- Magnetic core round the rotor of a 9.2 kW, 50 Hz, two-pole motor.
- Datum: front end, on the axis.
- Rotor: 96.8 mm across, 168 mm long, level with this part; radial air gap 0.6 mm, 0.7 T at its peak.
- Winding: 30 coil sides, each of 30 conductors of two 1.06 mm wires, drawn in from the bore. Paper lines each slot, 0.25 mm thick.
- Housing: aluminium, bore 175 mm, with a seat 168 mm long. It must hold the core against 70 N m by grip alone, with the housing at 95 °C and the core at 105 °C.
- Closed motor, class F insulation.
- 3,000 a year.

Alternating flux calls for thin sheet. The core is a stack of 336 stamped and interlocked laminations, 0.5 mm thick.

The bore is 98 mm. Thirty slots leave parallel teeth 4.6 mm wide: with a 10.3 mm pitch they carry 0.7 × 10.3 / 4.6 = 1.6 T. The slots end at radius 67.5 mm, which leaves a 20 mm yoke at 0.7 × 49 / 20 = 1.7 T. Deeper slots would saturate it. Each slot has about 125 mm² for 53 mm² of copper, and a 3 mm mouth lets the wires in. Its round floor suits the folded paper.

The outside is ground to 175.22 mm. Aluminium grows more than steel, which takes about 0.12 mm off the fit when hot. The remaining 0.1 mm still grips far beyond 70 N m.

CAD program (FreeCAD, mm):

```python
"""Stator core. The stack stands on z = 0."""

import math
import FreeCAD as App
import Part
from FreeCAD import Vector

CORE_LONG = 168
STATOR_D = 175
STATOR_BORE = 98
STATOR_TIGHT = 0.22  # a shrink fit: 80 MPa in the cold housing, and 0.1 is left with the housing at 95 C and the core at 105 C
SLOTS = 30
SLOT_R = (50, 67.5)
TOOTH = 4.6
SLOT_MOUTH = 3
SLOT_SPLAY = math.pi / SLOTS
SLOT_ROUND = (SLOT_R[1] * math.sin(SLOT_SPLAY) - TOOTH / 2) / (1 + math.sin(SLOT_SPLAY))


def both_sides(points):
    """Half an outline and its mirror image about u = 0."""
    return points + [(-p[0], *p[1:]) for p in reversed(points)]


def slot_half(radius, inset=0):
    """Half the width of a stator slot between parallel teeth."""
    return radius * math.tan(SLOT_SPLAY) - (TOOTH / 2 + inset) / math.cos(SLOT_SPLAY)


def slot_flank(start, inset):
    """Ends of a slot's straight side, from that radius to its round floor."""
    r = SLOT_ROUND - inset
    return [(slot_half(start, inset), start), (r * math.cos(SLOT_SPLAY), SLOT_R[1] - SLOT_ROUND - r * math.sin(SLOT_SPLAY))]


def slot_section(start, inset):
    """The sides and floor of a pear-shaped slot that points along y, open at that radius."""
    mouth, right, left, other = [Vector(x, y, 0) for x, y in both_sides(slot_flank(start, inset))]
    return [
        Part.LineSegment(mouth, right).toShape(),
        Part.Arc(right, Vector(0, SLOT_R[1] - inset, 0), left).toShape(),
        Part.LineSegment(left, other).toShape(),
    ]


# One slot with its mouth, and the tooth tip that follows it
bore_r = STATOR_BORE / 2
lip = math.sqrt(bore_r**2 - (SLOT_MOUTH / 2) ** 2)
pitch = 360 / SLOTS
axis = Vector(0, 0, 1)

entry = [
    Vector(SLOT_MOUTH / 2, lip, 0),
    Vector(SLOT_MOUTH / 2, SLOT_R[0], 0),
    Vector(slot_half(SLOT_R[0]), SLOT_R[0], 0),
]
leave = [Vector(-p.x, p.y, 0) for p in reversed(entry)]
tip_middle = Vector(-bore_r * math.sin(SLOT_SPLAY), bore_r * math.cos(SLOT_SPLAY), 0)
tip_end = App.Rotation(axis, pitch).multVec(entry[0])

step = [Part.LineSegment(a, b).toShape() for a, b in zip(entry, entry[1:])]
step += slot_section(SLOT_R[0], 0)
step += [Part.LineSegment(a, b).toShape() for a, b in zip(leave, leave[1:])]
step.append(Part.Arc(leave[-1], tip_middle, tip_end).toShape())

outline = Part.Wire([edge.rotated(Vector(0, 0, 0), axis, i * pitch) for i in range(SLOTS) for edge in step])
bore = Part.Face(outline).extrude(Vector(0, 0, CORE_LONG))

core = Part.makeCylinder((STATOR_D + STATOR_TIGHT) / 2, CORE_LONG).cut(bore)

result = core
Part.show(result)
```
